- Limits how far the reed of a vacuum pump's outlet valve can lift, and clamps the reed's fixed end.
- The reed is spring steel, 0.3 mm thick, 12 mm wide and 44 mm long with round ends. It lies on the floor of an iron well.
- Datum: the M4 screw through the reed, with a head 7 mm across. The outlet is 32 mm away, 8 mm in diameter, and its seat stands 0.2 mm above the floor.
- The open valve should hardly throttle the outlet.
- The well is 14 mm wide, from 7 mm behind the screw to 44 mm beyond. A roof hangs 11 mm above its floor.
- Worst push from the reed: 0.13 N/mm² on a 12 mm circle, 15 N, over the outlet.
- In mineral oil up to 80 °C.
- 6,000 a year, two to each pump.

Without a stop, 15 N over the outlet would bend the 0.3 mm reed for good. This one is a strip of DC01, laser cut, bent once and tumbled, so that no burr marks the reed. Oil covers it, so it needs no plating.

It stays flat for 9 mm from the screw. That clamps the reed evenly and keeps the bend clear of the screw's head, then the arm rises at 5°. Over the outlet, 23 mm further on, this gives 2 mm of lift, or 1.8 mm above the seat. The gap round the outlet is then π × 8 × 1.8 = 45 mm², close to the outlet's own 50.

The strip is 12 mm wide, like the reed, and about 43 mm long, so it backs the reed nearly to its tip. At 2 mm thick, 15 N × 23 mm ÷ 8 mm³ gives 43 MPa at the bend. The inside radius is 2 mm, one thickness.

CAD program (CadQuery, mm):

```python
"""Valve stop."""

from math import cos, radians, sin
import cadquery as cq

CLEAR = {3: 3.4, 4: 4.5, 5: 5.5, 6: 6.6, 8: 9}
LEAF_W = 12
STOP_T, STOP_FLAT, STOP_RISE = 2, 9, 5

STOP_ARM = 22

arm = cq.Plane(
    origin=(STOP_FLAT + 2 * STOP_T * sin(radians(STOP_RISE)), 0, 2 * STOP_T * (1 - cos(radians(STOP_RISE)))),
    xDir=(cos(radians(STOP_RISE)), 0, sin(radians(STOP_RISE))),
    normal=(-sin(radians(STOP_RISE)), 0, cos(radians(STOP_RISE))),
)

flat_leaf = (
    cq.Workplane("XY")
    .moveTo(0, -LEAF_W / 2)
    .lineTo(STOP_FLAT, -LEAF_W / 2)
    .lineTo(STOP_FLAT, LEAF_W / 2)
    .lineTo(0, LEAF_W / 2)
    .threePointArc((-LEAF_W / 2, 0), (0, -LEAF_W / 2))
    .close()
    .extrude(STOP_T)
)

arm_leaf = (
    cq.Workplane(arm)
    .moveTo(0, -LEAF_W / 2)
    .lineTo(STOP_ARM, -LEAF_W / 2)
    .threePointArc((STOP_ARM + LEAF_W / 2, 0), (STOP_ARM, LEAF_W / 2))
    .lineTo(0, LEAF_W / 2)
    .close()
    .extrude(STOP_T)
)

bend = (
    cq.Workplane("YZ", origin=(STOP_FLAT, 0, 0))
    .moveTo(0, STOP_T / 2)
    .rect(LEAF_W, STOP_T)
    .revolve(STOP_RISE, (0, 2 * STOP_T, 0), (-1, 2 * STOP_T, 0))
)

stop = (
    flat_leaf.union(bend)
    .union(arm_leaf)
    .cut(cq.Workplane("XY").circle(CLEAR[4] / 2).extrude(STOP_T))
)

result = stop
```
